- Trim that finishes the open top edge of a robot's left thigh cover, at the front. 50 a year.
- Datum: the hip pitch axis and the leg's middle plane; outward is positive.
- Thigh cover: nylon, 2.2 mm wall. Its outside runs from −73 to +76 mm and 51 mm ahead at 55 mm below the axis; ±71 and 34 ahead at 45 above; ±64 and 18 ahead at 75 above.
- Its top edge, seen from the front: 43 mm below the axis at −30, 27 below at +18, 2 above at +48, 69 above at +64.
- It ends at a seam 43 mm behind the axis.
- The leg swings from 30° back to 110° forward. The hip fork stays behind. Its top plate has its underside 53 mm above the axis and its front edge 3 mm ahead.
- Handled and brushed against, otherwise unloaded.

The trim has to continue a doubly curved cover and still pass the hip fork when the leg lifts. It is printed in PA12, as the cover is nylon too and both take the same adhesive and paint.

Its outer face lies 0.8 mm inside the cover's. The step shows as a clean line and hides small misfits. With a thickness of 4.4 mm, the inner 1.4 mm of the cover's edge carries the glue, and the rest stiffens an edge that people grab.

The band is about 28 mm high on the inner side. Its top stays 15 mm below the hip axis there and climbs to 69 mm above it on the outer side, where it narrows. At full lift the front of the rim swings in close under the fork's plate. That is the tightest spot, and it needs a check on the first leg. It's also a finger trap: from standing to full lift, the gap between the rim's front and the plate closes from about 75 mm to about 2. The rim can't prevent that: fingers need 25 mm, and without the rim the cover's own edge would still pass within about 3 mm of the plate. So the cover's designer is asked for a crushing warning, 25 mm across, on the cover's front just below the rim, and nobody may hold this edge unless the drives are off and the robot is held up.

The model, in FreeCAD:

```python
"""Hip rim left. Its origin is on the floor, in the leg's middle plane; x points outward, -y ahead and z up. The hip pitch axis lies at y = -78, z = 795."""

import math
import FreeCAD as App
import Part
from FreeCAD import Vector

WALL, SEAM = 2.2, 0.4
THIGH = [(440, -68, 68, -110, 25, 3.2), (470, -71, 71, -119, 31, 3.1), (542, -74, 75, -131, 38, 2.9), (640, -75, 78, -133, 42, 2.8), (740, -73, 76, -129, 40, 2.8), (800, -72, 74, -124, 34, 2.8),
         (840, -71, 71, -112, 24, 2.8), (870, -64, 64, -96, 8, 2.8)]  # rows of z, x, y
THIGH_SEAM_Y = -35
THIGH_SCOOP = [(-90, 750), (-30, 752), (18, 768), (48, 797), (64, 864)]  # top edge of the shell, seen from the front, inner side first
RIM_EDGE = [(-90, 778), (-30, 780), (16, 791), (40, 803), (51, 826), (53, 864)]


def spline(points, start, end):
    """A cubic spline through points at parameters 0, 1, 2 and so on, with the exact derivatives start and end."""
    n = len(points) - 1
    factors, rests = [0.0], [start]
    for i in range(1, n):
        f = 1 / (4 - factors[-1])
        rests.append(((points[i + 1] - points[i - 1]) * 3 - rests[-1]) * f)
        factors.append(f)
    slopes = [end]
    for i in range(n - 1, -1, -1):
        slopes = [rests[i] - slopes[0] * factors[i]] + slopes
    poles = [points[0], points[0] + start * (1 / 3)]
    for i in range(1, n):
        poles.append(points[i] * 2 - points[i + 1] + (slopes[i] * 2 + slopes[i + 1]) * (1 / 3))
    poles += [points[n] - end * (1 / 3), points[n]]
    result = Part.BSplineCurve()
    result.buildFromPolesMultsKnots(poles, [4] + [1] * (n - 1) + [4], [float(i) for i in range(n + 1)], False, 3)
    return result


def oval(z, x0, x1, y0, y1, n):
    """A level superellipse at z, as two splines."""
    x, y, edges = (x0 + x1) / 2, (y0 + y1) / 2, []
    for high in (y1 - y, y0 - y):
        turns = [k * math.pi / 400 for k in range(401)]
        fine = [Vector(x + (x1 - x) * math.copysign(abs(math.cos(t)) ** (2 / n), math.cos(t)), y + high * (abs(math.sin(t)) ** (2 / n) if 0 < k < 400 else 0), z) for k, t in enumerate(turns)]
        run = [0.0]
        for a, b in zip(fine, fine[1:]):
            run.append(run[-1] + (b - a).Length)
        step = run[-1] / 16
        points, i = [fine[0]], 0
        for k in range(1, 16):
            s = k * step
            while run[i + 1] <= s:
                i += 1
            points.append(fine[i] + (fine[i + 1] - fine[i]) * ((s - run[i]) / (run[i + 1] - run[i])))
        points.append(fine[-1])
        way = math.copysign(step, high)
        edges.append(spline(points, Vector(0, way, 0), Vector(0, -way, 0)).toShape())
    return Part.Wire(edges)


def even(rows, count=14):
    """Rows at even steps, on curves that pass through the given ones and never overshoot them."""
    steps = [math.hypot(b[0] - a[0], max(abs(v - u) for u, v in zip(a[1:5], b[1:5]))) for a, b in zip(rows, rows[1:])]
    rates = [[(v - u) / h for u, v in zip(a, b)] for a, b, h in zip(rows, rows[1:], steps)]
    slopes = [rates[0], *([2 * p * q / (p + q) if p * q > 0 else 0 for p, q in zip(a, b)] for a, b in zip(rates, rates[1:])), rates[-1]]
    out, count = [], min(count + 6, 2 * len(rows) + 1)
    for i in range(count):
        s, k = i * sum(steps) / (count - 1), 0
        while k < len(steps) - 1 and s > steps[k]:
            s, k = s - steps[k], k + 1
        t, h = s / steps[k], steps[k]
        out.append([(1 + 2 * t) * (1 - t) ** 2 * a + t * (1 - t) ** 2 * h * p + t * t * (3 - 2 * t) * b + t * t * (t - 1) * h * q for a, b, p, q in zip(rows[k], rows[k + 1], slopes[k], slopes[k + 1])])
    return out


def inset(rows, wall):
    """The rows of the face that lies one wall further in."""
    out = []
    for k, row in enumerate(rows):
        a, b = rows[max(k - 1, 0)], rows[min(k + 1, len(rows) - 1)]
        leans = [math.atan2((b[i] - a[i]) * (1 if i % 2 else -1), b[0] - a[0]) for i in range(1, 5)]
        lean = sum(leans) / 4
        sides = [row[i] + wall * (1 if i % 2 else -1) * max((1 - math.sin(lean) * math.sin(t)) / math.cos(t), 0.2) for i, t in enumerate(leans, 1)]
        out.append([row[0] - wall * math.sin(lean), *sides, row[5]])
    return out


def thigh(wall):
    """A smooth solid that lies one wall inside the thigh's rows and runs out of both ends."""
    rows = even(THIGH)
    first, last = rows[0][0] - 1, rows[-1][0] + 1
    rows = inset(rows, wall)
    rows[0][0] = min(rows[0][0], first)
    rows[-1][0] = max(rows[-1][0], last)
    return Part.makeLoft([oval(*row) for row in rows], True, False, False, 8)


def above(edge, lift=0):
    """All that lies above an edge of the thigh shell, seen from the front."""
    points = [Vector(x - lift, -200, z + lift) for x, z in edge]
    closing = [Vector(x - lift, -200, z + lift) for x, z in [(90, edge[-1][1]), (90, 900), (-90, 900)]]
    top = Part.BSplineCurve()
    top.interpolate(points)
    back = Part.makePolygon([points[-1], *closing, points[0]])
    return Part.Face(Part.Wire([top.toShape(), *back.Edges])).extrude(Vector(0, 400, 0))


def make_hip_rim_left():
    part = thigh(0.8).cut(thigh(0.8 + 2 * WALL))
    part = part.common(Part.makeBox(400, THIGH_SEAM_Y - SEAM / 2 + 300, 1000, Vector(-200, -300, 0)))
    part = part.common(above(THIGH_SCOOP, 0.03)).cut(above(RIM_EDGE, -0.1))
    return part.cut(Part.makeBox(43, 70, 1000, Vector(56, -70, 0)))


result = make_hip_rim_left()
Part.show(result)
```
